Two of these hold up the rear of a quadcopter's canopy, so we need 2,000 a year. Heights are from the deck on which each one stands.

An M2 screw comes up through the deck and enters 4 mm. The canopy's roof seats at 20 mm, and an M2 screw from above enters 4.5 mm. A soft antenna holder is pushed down over the top before the canopy closes. Its sleeve has a 3.7 mm bore, is 6 mm long, and must come to rest with its lower end at 13.7 mm.

The fitter has to keep the part from turning while driving the lower screw. The roof screw is undone often. Flight loads are under 2 N; knocks on the canopy are higher.

Hexagon bar solves the holding problem: a 4.5 mm spanner or pliers grips the lower part while the screw is driven. Each piece is sawn from 7075-T6 bar, turned, tapped and anodised. The strong alloy suits an M2 thread that is opened often.

Above 13.7 mm the hexagon is turned down to 4 mm round. The step is 0.25 mm wide at the flats and 0.6 mm at the corners, and the antenna sleeve stops on it. The round stretches the 3.7 mm bore by 0.3 mm, so the sleeve grips. It ends 0.3 mm below the top, so the canopy seats on metal and not on the soft sleeve. A 0.3 mm chamfer leads the sleeve on.

The core hole runs right through, and each end is threaded 6 mm deep, more than either screw enters. Round the upper thread 1 mm of wall remains.

The part in FreeCAD (millimetres):

```python
"""Post. Hexagonal, to be held while its screw is tightened; the antenna holder stops on its shoulder."""

import math

import FreeCAD as App
import Part
from FreeCAD import Vector

M2 = 2
M2_CORE = 1.6
ARM_T = 3
PLATE_T = 2
DECK = ARM_T + PLATE_T
POST_D = 4
POST_H = 20
POST_THREAD = 6
POST_FLATS = 4.5
ANTENNA_Z = 21.7
SLEEVE_H = 6
POST_CHAMFER = 0.3
POST_SHOULDER = ANTENNA_Z - SLEEVE_H / 2 - DECK

corner_r = POST_FLATS / 2 / math.cos(math.radians(30))
corners = [
    Vector(corner_r * math.cos(math.radians(60 * i)), corner_r * math.sin(math.radians(60 * i)), 0)
    for i in range(6)
]
hexagon = Part.Face(Part.makePolygon(corners + corners[:1]))
post = hexagon.extrude(Vector(0, 0, POST_SHOULDER))

shaft = Part.makeCylinder(POST_D / 2, POST_H)
top_edges = [e for e in shaft.Edges if e.CenterOfMass.z > POST_H - 0.01]
shaft = shaft.makeChamfer(POST_CHAMFER, top_edges)
post = post.fuse(shaft).removeSplitter()

post = post.cut(Part.makeCylinder(M2_CORE / 2, POST_H))
for z in (0, POST_H - POST_THREAD):
    post = post.cut(Part.makeCylinder(M2 / 2, POST_THREAD, Vector(0, 0, z)))

result = post.removeSplitter()
Part.show(result)
```
